An electric actuator raises a mower's cutting deck, and its fixed end turns on an 8 mm pin held by a pair of these parts, one on each side of a 21 mm gap. Measured from the pin's axis, the flat top of a 40 mm wide mild-steel frame tube lies 37.5 mm below, and the actuator's gearbox, 44 mm wide and so wider than the gap, begins 14 mm ahead and reaches 22 mm down. In the worst jolt the actuator pulls forward with 3,300 N, shared by the pair, in mud and rain; 2,400 parts are needed a year.

Each ear takes 1,650 N at 37.5 mm above the tube, so its foot has to be long in the direction of the pull. Ahead of the pin there is little room: the ear stops at 13 mm, 1 mm short of the gearbox. It therefore spreads to the rear, 34 mm behind the pin, which makes a foot of 47 mm.

In 4 mm plate the bending stress at the foot is 1,650 × 37.5 × 6 / (4 × 47²) = 42 N/mm², and the pin presses on its hole with 1,650 / (8 × 4) = 52 N/mm². Both are low for S235, which also welds readily to the tube. The hole is 8.3 mm, so the pin still goes in after welding and leaves about 9 mm of steel ahead of it and above.

The part is a flat laser blank with no bends, and it is powder coated with the frame.

The model, in CadQuery:

```python
"""Anchor ear."""

from math import cos, radians
import cadquery as cq

TUBE_H = 60
RAIL_Z = 332
RAIL_TOP = RAIL_Z + TUBE_H / 2
LIFT = 73
LEVER_ANGLE = LIFT / 2
PUSH_R = 84
PIN_EYE = 12
ANCHOR_FOOT = 34
FORK_T = 4
PIN_D = 8

rise = RAIL_Z + PUSH_R * cos(radians(LEVER_ANGLE)) - RAIL_TOP
edge = PIN_EYE + 1

ear = (
    cq.Workplane("YZ")
    .polyline([(-edge, -rise), (ANCHOR_FOOT, -rise), (edge - 2, edge), (-edge, edge)])
    .close()
    .extrude(FORK_T / 2, both=True)
    .edges("|X")
    .edges(">Z")
    .fillet(PIN_EYE)
    .faces(">X")
    .workplane(origin=(0, 0, 0))
    .hole(PIN_D + 0.3)
)

result = ear
```
